In a toy's battery bay, neighbouring AA cells lie head to tail and must be joined in series at their ends. Heights run from the free edge of the plastic end rib that carries this part.
- Rib 2.0 thick at its edge, 18.2 high up to the bay's roof.
- The two cells' axes lie 6.9 either side of the middle, one at 5.9 and one at 10.9. Seen from the cells, the high one is always on the left; either may be the one with the spring.
- One cell touches with its pip. The other is pressed with 4 to 6 N by a conical spring, 7.7 across at its base, which is soldered on.
- Between the cells a shoulder 5.2 wide, starting at 2.7, stands out from the rib past the contact. It widens upward by 0.5 degrees a side, to 5.4 at a height of 15.
- Like shoulders stand 13.8 to either side of it. They leave 22.4 between them at their foot and 22.2 at a height of 15.
- Webs behind the rib leave 22.4.
- Carries 2 A; fitted by hand without tools.
- 150,000 a year.

It has to conduct, spring and take solder, so it is stamped and bent from 0.3 mm phosphor bronze and nickel plated.

The plate is 22 wide and 15 high. That is what the spring needs in its higher place: 10.9 + 3.85 = 14.75 up, and 6.9 + 3.85 = 10.75 out from the middle. One shape therefore fits whichever cell has the spring. The outer shoulders leave the plate 0.2 a side at their foot and 0.09 at its top, so it can't be made wider.

A fork 5.8 wide, open from 2.4 upward, clears the shoulder by 0.3 at its foot and, as the shoulder widens, by 0.19 a side at the plate's top. It leaves two tongues 8.1 wide, one for each cell, joined below.

The strip folds over the rib's edge with 0.7 bends, and a 5 mm back leg closes in by 3.5 degrees. The clip therefore pinches the rib and needs no screw. The last 1 mm flares out by 25 degrees, so that a thumb can start it on the edge.

CAD program (build123d, mm):

```python
"""Bridge contact. A plate across two cells that clips over the end rib, forked round the shoulder between them."""

import math
from build123d import *

RIB_T = 2
RIB_LOW = -8.9  # the rib's edge; this and GUARD_LOW are heights from the wheels' axle
GUARD_W = 5.2
GUARD_LOW = -6.2
GUARD_PLAY = 0.3
CONTACT_T, CONTACT_R, CONTACT_HIGH, CONTACT_PINCH, CONTACT_SPAN = 0.3, 0.7, 15, 0.05, RIB_T + 0.05
CLIP_L, CLIP_ANGLE = 5, 3.5  # both legs press: the plate stands CONTACT_PINCH in the rib, and the back leg closes in by 0.25 at its knee
BRIDGE_W = 22
BRIDGE_TAG = (1, 25)
BRIDGE_FORK = (GUARD_W + 2 * GUARD_PLAY, GUARD_LOW - GUARD_PLAY - RIB_LOW)  # width, and where it starts above the rib's edge


def brick(x0, x1, y0, y1, z0, z1):
    return Solid.make_box(abs(x1 - x0), abs(y1 - y0), abs(z1 - z0), Plane((min(x0, x1), min(y0, y1), min(z0, z1))))


def contact_line(tag):
    """The strip's face toward the rib from the tip of its tag: lengths and the angles between them."""
    length, flare = tag
    return [length, -flare - CLIP_ANGLE, CLIP_L, 90 + CLIP_ANGLE, CONTACT_SPAN - 2 * CONTACT_R, 90, CONTACT_HIGH]


def contact_section(tag):
    """Side view of a contact: x toward the cell from the rib's face, y up from the rib's edge."""
    steps, heading, at = contact_line(tag), math.radians(tag[1] - 90), Vector()
    way = lambda a: Vector(math.cos(a), math.sin(a))
    inner, outer = [], []
    for k, size in enumerate(steps):
        left = way(heading + math.pi / 2)
        if k % 2 == 0:
            inner.append(Edge.make_line(at, at + way(heading) * size))
            outer.append(Edge.make_line(at - left * CONTACT_T, at - left * CONTACT_T + way(heading) * size))
            at += way(heading) * size
        else:
            radius = CONTACT_R if size > 0 else -CONTACT_R - CONTACT_T
            centre = at + left * radius
            for edges, r in ((inner, radius), (outer, radius + CONTACT_T)):
                edges.append(Edge.make_three_point_arc(*[centre - way(heading + math.pi / 2 + math.radians(size) * f) * r for f in (0, 0.5, 1)]))
            heading += math.radians(size)
            at = centre - way(heading + math.pi / 2) * radius
    ends = [Edge.make_line(inner[k] @ -k, outer[k] @ -k) for k in (0, -1)]
    return Pos(Vector(-CONTACT_PINCH, CONTACT_HIGH) - at) * Face(Wire.combine(inner + outer + ends)[0])


wide, start = BRIDGE_FORK
with BuildPart() as contact:
    extrude(Plane.YZ * contact_section(BRIDGE_TAG), BRIDGE_W / 2, both=True)
    add(brick(-wide / 2, wide / 2, -CONTACT_T, CONTACT_T, start, CONTACT_HIGH), mode=Mode.SUBTRACT)

result = contact.part
```
